We need the lower leg of a walking seabed robot, from knee to foot, eight a year. Take the knee axis as datum.

Two 44 mm high cheek plates swing about that axis and lie against your flanks, 166 mm apart. Each is held by three M8 screws at 108, 141 and 174 mm from the axis. The driven cheek also has 8 mm dowels at 124 and 158 mm. Keep 80 mm clear around the axis between the cheeks, because the knee's housing turns there. At 375 mm a rubber foot with a 60 mm base seats on your end face, on one central M10 bolt. A 44 mm zinc disc goes underneath on an M6 screw.

The foot carries 100 N in normal walking. If it jams, the knee can put 176 N m into the leg. It works in sea water at 1,000 m, and every kilogram has to be floated with foam.

Weight and depth point to a hollow link that floods, since a sealed one would have to stand 10 MPa. I mill a tray from 6061 and leave its top open for a 2 mm cover, which brings the height to the cheeks' 44 mm. Six 10 mm holes in the floor, 25 mm either side of the middle, let it drain and vent. The pair 252 mm from the axis would do while the leg is stretched out level. With the leg upright that pair alone would fall short: some 0.4 l of water would stay below it, and on the way down some 0.7 l of air would be caught above it, which could leave only by seeping past the cover. So there is also a pair near each end of the pocket, at 108 and 345 mm from the axis, which leaves only some 20 ml of either.

The side walls are 14 mm thick, to hold the M8 threads and the dowels. The floor is only 3 mm. A 12 mm rib down the middle stiffens the tray and gives the zinc disc's screw its thread. At the knee end the torque comes in through the driven cheek alone, so I count only the wall it lies on, 14 mm wide and 42 mm high. With 176 N m that is about 176,000 / 4,116 = 43 MPa, far below the 240 MPa or so at which 6061-T6 yields.

The body starts 92 mm from the axis, clear of the knee's housing. From 192 mm it tapers to 136 mm at the foot, where a 20 mm end wall takes the M10 thread. It is tumbled and hard anodised, with the threads masked: the coating insulates, and the zinc disc protects the link only if its screw touches bare metal.

The model, in FreeCAD:

```python
"""Shank body."""

import FreeCAD as App
import Part
from FreeCAD import Vector

PITCH = {3: 0.5, 4: 0.7, 5: 0.8, 6: 1, 8: 1.25, 10: 1.5, 12: 1.75}


def both(points):
    """The points and their mirror images across the X axis."""
    return [(x, side * y) for x, y in points for side in ((-1, 1) if y else (1,))]


SHANK = 425
FORK = 166
CHEEK_HOLES = [(108, 0), (141, 0), (174, 0)]
CHEEK_DOWELS, CHEEK_DOWEL_D = [(124, 0), (158, 0)], 8
LINK_H, LINK_FLOOR, LINK_WALL, LINK_RIB, COVER_T, TAPER_X = 44, 3, 14, 12, 2, 192
LINK_TOP = LINK_H / 2 - COVER_T
SHANK_PLAN = (92, SHANK - 50, 68, 24)  # start, end, half width there, corner radius
SOLE_WALL = 20
LINK_CABLE_X = 222
SHANK_COVER_HOLES = both([(124, 76), (200, 75), (345, 62)])
LINK_ANODE = (160, 0)


def spots(points, z=0, way=1):
    """Places on the level z that face up (1) or down (-1), toward the screw's head."""
    return [facing((x, y, z), (0, 0, way)) for x, y in points]


def facing(origin, normal):
    return Vector(*origin), Vector(*normal)


def tap_drill(d, pitch):
    steps = 20 if d < 14 else 4
    return round((d - pitch) * steps) / steps


def drill(shape, places, d, depth):
    for origin, normal in places:
        shape = shape.cut(Part.makeCylinder(d / 2, depth, origin, normal * -1))
    return shape


def tap(shape, places, d, depth):
    """Blind threads; the tap drill runs three pitches further."""
    shape = drill(shape, places, d, depth)
    return drill(shape, places, tap_drill(d, PITCH[d]), depth + 3 * PITCH[d])


def symmetric(points):
    """A closed outline from its half above the X axis."""
    return points + [(x, -y) for x, y in reversed(points) if y]


def prism(points, z, height):
    corners = [Vector(x, y, z) for x, y in points]
    return Part.Face(Part.makePolygon(corners + corners[:1])).extrude(Vector(0, 0, height))


def upright_edges(shape, *xs):
    """The vertical edges at the given X positions."""
    return [e for e in shape.Edges
            if e.BoundBox.ZLength > 1 and any(abs(e.CenterOfMass.x - x) < 0.01 for x in xs)]


def link_block(start, end, half, radius):
    block = prism(symmetric([(start, FORK / 2), (TAPER_X, FORK / 2), (end, half)]), -LINK_H / 2, LINK_H - COVER_T)
    block = block.makeFillet(radius, upright_edges(block, end))
    return block.makeFillet(5, upright_edges(block, start))


CHEEK_SPOTS, CHEEK_DOWEL_SPOTS = ([facing((x, s * FORK / 2, 0), (0, s, 0)) for x, _ in points for s in (-1, 1)] for points in (CHEEK_HOLES, CHEEK_DOWELS))
LINK_DRAINS = both([(LINK_CABLE_X + 30, 25)])
SHANK_DRAINS = both([(108, 25), (345, 25)])  # near both ends of the pocket, so that an upright leg drains and vents
SOLE_SPOT = facing((SHANK_PLAN[1], 0, 0), (1, 0, 0))


def link_tray(plan, end_wall, rib_end, cover_holes):
    """A hollow link with a middle rib, tapped for its cheeks, its cover and its anode. It floods."""
    start, end, half, _ = plan
    side = FORK / 2 - LINK_WALL
    pocket = prism(
        symmetric([(rib_end, LINK_RIB / 2), (start + 6, LINK_RIB / 2), (start + 6, side), (TAPER_X, side), (end - end_wall, half - LINK_WALL)]),
        LINK_FLOOR - LINK_H / 2,
        LINK_H - COVER_T - LINK_FLOOR,
    )
    pocket = pocket.makeFillet(9, upright_edges(pocket, start + 6, end - end_wall))
    tray = link_block(*plan).cut(pocket)
    tray = drill(tray, CHEEK_SPOTS, 8, LINK_WALL)
    tray = drill(tray, CHEEK_DOWEL_SPOTS, CHEEK_DOWEL_D, LINK_WALL)
    tray = tap(tray, spots(cover_holes, LINK_TOP), 4, 9)
    tray = tap(tray, spots([LINK_ANODE], -LINK_H / 2, -1), 6, 14)
    return drill(tray, spots(LINK_DRAINS, LINK_FLOOR - LINK_H / 2), 10, LINK_FLOOR)


body = link_tray(SHANK_PLAN, SOLE_WALL, SHANK_PLAN[1] - 70, SHANK_COVER_HOLES)
body = drill(body, [SOLE_SPOT], 10, SOLE_WALL)
body = drill(body, spots(SHANK_DRAINS, LINK_FLOOR - LINK_H / 2), 10, LINK_FLOOR)

result = body
Part.show(result)
```
